We need the upper flange for a 40-tooth belt pulley on a robot's tool shaft. The axis is upright and the pulley is open at the top, with a tip diameter of 62.5 mm. The belt's back stands 1.7 mm above the tips and must not climb off.

The disc lies on the pulley and is held by the pulley's own six M4 screws, on a 38 mm circle. A 25 mm shaft slides and turns through the middle.

At the lower end of the shaft's stroke, a PTFE-faced washer, 26 mm inside and 44 mm outside, comes down on the disc with up to 500 N while the pulley may still be turning. It must find a smooth face. Speed reaches 2,700 rpm. Two per robot.

The washer covers the screw circle, so the heads have to disappear. Countersunk M4 heads need 2.2 mm of depth, which sets the disc at 3 mm: 5052 sheet, laser cut, then drilled and countersunk.

The belt's back runs at 62.5 + 2 x 1.7 = 65.9 mm. An outside diameter of 68 mm stands 1 mm beyond it all round.

The bore is 26 mm, 0.5 mm clear of the shaft on each side, and it leaves 1.5 mm between bore and countersinks. The washer's face is 990 mm², and the six countersinks take about 330 of it. Without counting on the screw heads, 500 N over 660 mm² is 0.76 MPa, still low for PTFE and for bare aluminium.

The model, in CadQuery:

```python
"""Nut pulley disc."""

import math
import cadquery as cq

CLEAR = {3: 3.4, 4: 4.5, 5: 5.5, 6: 6.6}
BELT_PITCH = 5
PITCH_LINE = 0.57
RIM_OVER = 2.7
NUT_PULLEY_TEETH = 40
NUT_PULLEY_BORE = 26
NUT_DISC_T = 3
NUT_CIRCLE = 38
NUT_DISC_SCREW = 4


def tip_d(teeth):
    return teeth * BELT_PITCH / math.pi - 2 * PITCH_LINE


def rim_d(teeth):
    return round(tip_d(teeth) + 2 * RIM_OVER)


def make_nut_pulley_disc():
    """Lies on the pulley at z = 0; flush on top, where the PTFE-faced washer lands."""
    return (
        cq.Workplane("XY")
        .circle(rim_d(NUT_PULLEY_TEETH) / 2)
        .circle(NUT_PULLEY_BORE / 2)
        .extrude(NUT_DISC_T)
        .faces(">Z")
        .workplane(origin=(0, 0, 0))
        .polarArray(NUT_CIRCLE / 2, 0, 360, 6)
        .cskHole(CLEAR[NUT_DISC_SCREW], 2.24 * NUT_DISC_SCREW, 90)
    )


result = make_nut_pulley_disc()
```
